- Closes the end of a gas burner tube and holds that end down. The tube's other end slides freely in its socket.
- Tube: stainless, 25.4 mm outside, 1.2 mm wall, end cut square.
- Datum: centre of the tube's end. The steel base plate's top is 20 mm below it, parallel to the tube.
- A pilot burner's post, 8 mm in diameter, stands 21 mm beyond the end and 21 mm to one side.
- The burner must come out for service from above.
- No gas may leak at the end, next to the pilot flame. The tube grows about 4 mm in use.
- About 350 °C.
- Quantity: 2,400 a year, two per fireplace.

Closing the tube and fixing it can be one bent piece. An upright plate covers the tube's end and is welded all round; a foot at its bottom is screwed to the base. The tube is held only here, so it can grow toward its free end.

The material is stainless 304, 1.21 mm, which welds to the tube and stands 350 °C bare. It is laser cut and bent.

The plate is 28.4 mm wide, leaving a 1.5 mm ledge round the tube for the weld, and its top corners are rounded to follow the tube. It reaches 20 mm down to the base.

The foot points away from the tube, where a screwdriver can come straight down. It is 20 mm long, with one 4.8 mm hole 12 mm out. Its half width of 14.2 mm stays inside the pilot's post, whose near side is 17 mm off the tube's axis.

CAD program (FreeCAD, mm):

```python
"""Burner cap."""

import math

import FreeCAD as App
import Part
from FreeCAD import Vector

SHEET = 1.21
CLEAR = 4.8
JET_Z = 185
BURNER_D = 25.4
BASE_Z = 165

r = BURNER_D / 2 + 1.5
low = BASE_Z - JET_Z


def point(x, z):
    return Vector(x, -r, z)


def bend(radius):
    """Quarter arc about the bend centre, from the upright to the foot."""
    c = 2 * SHEET
    d = radius * math.sqrt(0.5)
    return Part.Arc(
        point(c - radius, low + c),
        point(c - d, low + c - d),
        point(c, low + c - radius),
    ).toShape()


outer = Part.makePolygon([
    point(2 * SHEET, low),
    point(20, low),
    point(20, low + SHEET),
    point(2 * SHEET, low + SHEET),
])
upright = Part.makePolygon([
    point(SHEET, low + 2 * SHEET),
    point(SHEET, r),
    point(0, r),
    point(0, low + 2 * SHEET),
])
profile = Part.Wire(
    [bend(2 * SHEET)] + outer.Edges + [bend(SHEET)] + upright.Edges
)
cap = Part.Face(profile).extrude(Vector(0, 2 * r, 0))

# top corners of the upright
corners = [
    e for e in cap.Edges
    if e.BoundBox.ZMin > r - 0.01 and e.BoundBox.YLength < 0.01
]
cap = cap.makeFillet(r - 1, corners)

hole = Part.makeCylinder(CLEAR / 2, 3 * SHEET, Vector(12, 0, low - SHEET))
result = cap.cut(hole)

Part.show(result)
```
